Each leg of a drone is screwed to the flank of a thin tubular boom. The tube's wall can't hold a thread, and nobody can reach inside with a spanner. This piece gives one screw its thread.

- Boom tube: 25.6 mm bore, 1.2 mm wall.
- The M4 screw enters level, square to the tube's axis; its tip stops 7.4 mm from that axis.
- A second screw with its own piece sits 27 mm further along.
- Three motor leads, 3.4 mm each and side by side, pass along the tube inside a nylon bush 14 mm outside and 10 mm long.
- Hard, drifting landings pull the screw with up to 1,500 N and push it sideways with 850 N.
- The leg comes off for repair, so the thread is used again.
- Two per boom, two booms, 120 aircraft: 480 a year.

The leads need the middle of the tube and the screw needs depth at its side, so the nut is a ring. Its 14 mm bore takes the bush. Its outside is 25.3 mm, which leaves 0.15 mm all round for glue.

The wall between is 5.65 mm. The screw engages 5.3 mm of it, about seven turns of M4, and its tip stays out of the bore. Under 1,500 N the thread sees roughly 28 MPa in shear, low for 6061-T6 aluminium.

The screw draws the ring against the tube's inside, so the glue carries none of the pull. It does help against the sideways push, as the screw has play in the tube's 4.5 mm hole and friction alone may not hold 850 N. Over the ring's 795 mm² of glue that is 1.1 MPa on average, and even several times as much at the worst spot is low for epoxy. The glue also holds the ring in place and stops it turning while the leg is off.

It is 10 mm long, as the bush is, and well short of its neighbour. A 0.5 mm chamfer on one end leads it into the tube. Ring and bore are turned from bar; the thread is tapped through one wall in a jig.

The model, in FreeCAD:

```python
"""Leg nut. A ring bonded inside the boom: a leg's screw goes into its wall, the motor's leads through its bore"""

import FreeCAD as App
import Part
from FreeCAD import Vector

LEG_NUT = (25.3, 14, 10)


def peg(d, start, end):
    start, end = Vector(*start), Vector(*end)
    return Part.makeCylinder(d / 2, (end - start).Length, start, end - start)


outside, bore, length = LEG_NUT
p = peg(outside, (0, -length / 2, 0), (0, length / 2, 0))
p = p.makeChamfer(0.5, [e for e in p.Edges if e.CenterOfMass.y > length / 2 - 0.01])
p = p.cut([peg(bore, (0, -length, 0), (0, length, 0)), peg(4, (-outside, 0, 0), (0, 0, 0))])

result = p
Part.show(result)
```
